- Holds one end of a toothed belt on the carriage of a linear module; the belt pulls with up to 2,450 N.
- Datum: the carriage's end face, its centre line and the top of a step there, 64 mm wide and 33.75 mm long, which ends at a wall.
- The belt's teeth lie in seven gaps in the step, at 5 mm pitch. They carry 1,550 N; friction must carry the rest, for which the belt is to be squeezed with 5.5 kN.
- The belt is 70 mm wide and is punched for the two screws. Its back is 1.35 mm above the step once squeezed.
- Two M4 threads, 10 mm deep, 17.5 mm from the end face and 25 mm either side of the centre line.
- A load plate passes 7.85 mm above the step and covers its innermost 8.75 mm.
- 3,000 a year.

All the teeth are in the carriage, so this can be a plain bar: 6061-T6 flat stock, sawn, drilled and countersunk. It is 64 mm wide like the step and 33 mm long, which reaches over all seven teeth and stays just off the wall.

Thickness is the one real question. Under 5.5 kN spread over its width, the bar bends between screws 50 mm apart with about 24,750 Nmm. At 6 mm thick that is 125 MPa in the middle. At 4 mm it would be 281 MPa, above the alloy's yield of about 240 MPa. On the squeezed belt, 6 mm ends at 7.35 mm and clears the load plate by 0.5 mm.

The screws stand 16.25 mm from the wall, outside the load plate: even cap heads, 7 mm wide, would clear its edge by 4 mm. Countersinking isn't needed for room, then; it keeps the bar's top flush. The squeeze comes to 5,500 / (33 × 64) = 2.6 MPa on the belt.

The part in FreeCAD (millimetres):

```python
"""Belt clamp.

The origin is the middle of its top face, 7.35 mm above the step, with z up.
x points to the carriage's end face, which lies at x = 16.5; y = 0 is the centre line.
"""

import FreeCAD as App
import Part
from FreeCAD import Vector


def both(*offsets):
    return sorted(side * offset for offset in offsets for side in (-1, 1))


def grid(xs, ys):
    return [(x, y) for x in xs for y in ys]


CLEAR = {4: 4.5, 5: 5.5, 6: 6.6, 8: 9}
FLAT_HEAD = {4: (8.96, 2.5), 5: (11.2, 3)}
BELT_PITCH = 5
CARRIAGE_L = 240
NECK_W = 64
CLAMP_L, CLAMP_T = 33, 6
CLAMP_X = (CARRIAGE_L - CLAMP_L) / 2
GRIP_TEETH = 7
GAP_XS = [CARRIAGE_L / 2 - (i + 0.5) * BELT_PITCH for i in range(GRIP_TEETH)]
SCREW_Y = 25
ANCHORS = grid([GAP_XS[GRIP_TEETH // 2] - CLAMP_X], both(SCREW_Y))

clamp = Part.makeBox(CLAMP_L, NECK_W, CLAMP_T, Vector(-CLAMP_L / 2, -NECK_W / 2, -CLAMP_T))
head_r = FLAT_HEAD[4][0] / 2
for x, y in ANCHORS:
    top = Vector(x, y, 0)
    down = Vector(0, 0, -1)
    clamp = clamp.cut(Part.makeCylinder(CLEAR[4] / 2, CLAMP_T, top, down))
    # 90 degree countersink: as deep as its radius
    clamp = clamp.cut(Part.makeCone(head_r, 0, head_r, top, down))

result = clamp.removeSplitter()
Part.show(result)
```
